To retune a vacuum capacitor, a nut turning at 600 rpm in 200 steps a turn draws this part up 9 mm within 1.5 s, in steps of 4.6 µm or less, for 50,000 strokes. Heights at the bottom of the stroke run from the top of a bronze guide tube, 15.98 mm outside, with an 8 mm bore 6 mm deep that this part closes against vacuum, above a fixed pin ending at −6.5 mm. A fixed 16.1 mm bore surrounds it up to a ledge at 11 mm, with an 11 mm hole, which must stop it after 9 mm; the nut, threaded to suit inside a 9.96 mm neck, grips from 18 to 31.5 mm, where an M4 x 8 stop screw sits on the part's end; the pull is 141 N, a stall gives 0.5 N m, the guide joint is made at 800 °C, and 3,000 are needed yearly.

Step and time box in the pitch. A 1 mm pitch gives 5 µm steps, too coarse; 0.5 mm needs 18 turns, or 1.8 s. At 0.75 mm the step is 3.75 µm and the stroke takes 12 turns, 1.2 s.

The thread is M8. It leaves 1.5 mm of metal round the M4 hole in its end, and about 1 mm in the nut's neck.

A 7.94 mm tenon, 6 mm long, fills the guide's bore with a 0.03 mm gap for braze, and stays 0.5 mm off the pin. The 15 mm collar sits on the guide, and its top at 2 mm meets the ledge after 9 mm.

I turn it from stainless 304, which suits vacuum. Brazing heat leaves it soft, so the thread runs greased in a bronze nut.

The thread starts above a 6.8 mm relief. In a stall, at a thread friction of 0.15, the pull there is 500 / (3.75 x 0.206) = 647 N, or 18 MPa.

The part in build123d (millimetres):

```python
"""Lead screw."""

from build123d import *

BRAZE_GAP = 0.06
LEAD_IN = 0.5
SCREW_D = 8
SCREW_L, TENON_L, COLLAR_D, COLLAR_T = 31.5, 6, 15, 2
RELIEF_D, RELIEF_L = 6.8, 3
STOP_TAP, STOP_DRILL, CENTRE_D = 9.2, 11, 4.8
UP = (Align.CENTER, Align.CENTER, Align.MIN)
CUT = Mode.SUBTRACT


def rod(d, low, high, mode=Mode.ADD):
    """A round along z, at each current location of the part being built."""
    with Locations((0, 0, low)):
        Cylinder(d / 2, high - low, align=UP, mode=mode)


def bore(d, low, high):
    rod(d, low, high, CUT)


def rims(part, *circles):
    """The round edges with the given (diameter, height)."""
    return [e for e in part.edges().filter_by(GeomType.CIRCLE) for d, z in circles
            if abs(2 * e.radius - d) < 1e-3 and abs(e.arc_center.Z - z) < 1e-3]


with BuildPart() as p:
    rod(SCREW_D - BRAZE_GAP, -TENON_L, 0)
    rod(COLLAR_D, 0, COLLAR_T)
    rod(RELIEF_D, COLLAR_T, COLLAR_T + RELIEF_L)
    rod(SCREW_D, COLLAR_T + RELIEF_L, SCREW_L)
    chamfer(rims(p, (SCREW_D, SCREW_L)), LEAD_IN)
    bore(4, SCREW_L - STOP_TAP, SCREW_L)
    with Locations((0, 0, SCREW_L)):
        CounterSinkHole(3.3 / 2, CENTRE_D / 2, STOP_DRILL, 90)

result = p.part
```
